In a drone's camera turret, a bracket hangs from the pan motor and carries the camera ball on its tilt axis; 50 are needed a year. From the point where both axes cross, the pan motor's turning face is 52 mm up, and the ball is 88 mm across and 57 mm wide. On the left the tilt motor's foot stands 29.5 mm out; both motors have four M2 screws on a 16 mm circle and a 9.5 mm bush for leads. On the right an axle with a 10 mm pilot takes two M2 screws, 16 mm apart. Covers screw on at both sides with M2, 12.5 mm ahead and behind, 16.5 mm up. Leads must get from outside on each side to the middle. A 3 mm stop stud sits 20 mm left of the pan axis. The ball weighs about 0.1 kg and sees 3 g.

The bracket must reach round the ball on both sides, so it is a U, cut flat by laser from 5052 aluminium, bent twice and anodised. The holes for axle and covers are drilled and tapped after bending.

The sheet is 2 mm: one diameter of thread for the M2 screws, so no nuts are needed. The inner bend radius is 2 mm as well.

The arms stand 59 mm apart inside, which leaves 1 mm on each side of the ball. The bridge clears its top by 6 mm. The arms are 34 mm wide and end in a 12 mm radius about the tilt axis.

A window of 20 x 18 mm in each arm lets the leads back in above the axis. It leaves 14 mm of width. If one arm took the ball's 3 N sideways, it would see 3 x 39 = 117 N mm near the window's upper end, or 13 MPa, far below yield.

CAD program (build123d, mm):

```python
"""Yoke."""

import math
from build123d import *

CLEAR = {2: 2.4, 2.5: 2.9, 3: 3.4, 4: 4.5}  # clearance holes, by thread
CHEEK_SCREWS = [(12.5, 16.5), (-12.5, 16.5)]
YOKE_Y, YOKE_TOP, YOKE_W, YOKE_END_R, YOKE_BEND = 29.5, 50, 34, 12, 2
YOKE_T = 2  # one diameter of thread for its M2 screws
YOKE_LEAD_Z, YOKE_WINDOW = 38, (16, 11)
CABLE_BUSH = (9.5, 8, 11.4, 0.6)  # hole, bore, flange, its thickness
GIMBAL_HOLES = [(8 * math.cos(math.radians(a)), 8 * math.sin(math.radians(a))) for a in (45, 135, 225, 315)]  # M2 on a 16 circle
PAN_STOP_Y, PAN_STOP = 20, (3, 8)  # a self-clinching stud in the yoke meets a fixed one beside the pan motor at 171 degrees each way
AXLE_PILOT_D = 10
AXLE_SCREWS = [(8, 0), (-8, 0)]


def yoke_arm():
    """An arm of the yoke seen from the side, from the tilt axis up past the bend."""
    with BuildSketch() as side:
        Circle(YOKE_END_R)
        Polygon((-YOKE_END_R, 0), (YOKE_END_R, 0), (YOKE_W / 2, 12), (YOKE_W / 2, YOKE_TOP + YOKE_T), (-YOKE_W / 2, YOKE_TOP + YOKE_T), (-YOKE_W / 2, 12), align=None)
        with Locations((0, YOKE_LEAD_Z - 4)):
            RectangleRounded(YOKE_WINDOW[0] + 4, YOKE_WINDOW[0] + 2, 4, mode=Mode.SUBTRACT)
    return side.sketch


outer = YOKE_Y + YOKE_T
with BuildPart() as yoke:
    with BuildSketch(Plane.YZ) as section:
        Polygon((-outer, -YOKE_END_R), (-YOKE_Y, -YOKE_END_R), (-YOKE_Y, YOKE_TOP), (YOKE_Y, YOKE_TOP), (YOKE_Y, -YOKE_END_R), (outer, -YOKE_END_R), (outer, YOKE_TOP + YOKE_T), (-outer, YOKE_TOP + YOKE_T), align=None)
        fillet(section.vertices().group_by(Axis.Y)[-1], YOKE_BEND + YOKE_T)
        fillet([v for v in section.vertices() if abs(v.Y - YOKE_TOP) < 0.01], YOKE_BEND)
    extrude(amount=YOKE_W / 2, both=True)
    with BuildSketch(Plane.XZ):
        add(yoke_arm())
    extrude(amount=outer, both=True, mode=Mode.INTERSECT)
    for plane in (Plane.XY.offset(YOKE_TOP + YOKE_T), Plane.XZ.offset(-YOKE_Y)):  # the two motors
        with Locations(plane):
            Hole(CABLE_BUSH[0] / 2, YOKE_T)
            with Locations(*GIMBAL_HOLES):
                Hole(CLEAR[2] / 2, YOKE_T)
    with Locations((0, PAN_STOP_Y, YOKE_TOP + YOKE_T)):
        Hole(PAN_STOP[0] / 2, YOKE_T)
    with Locations(Plane.XZ.offset(outer)):  # the axle
        Hole(AXLE_PILOT_D / 2, YOKE_T)
        with Locations(*AXLE_SCREWS):
            Hole(1, YOKE_T)
        with Locations(*CHEEK_SCREWS):
            Hole(1)

result = yoke.part
```
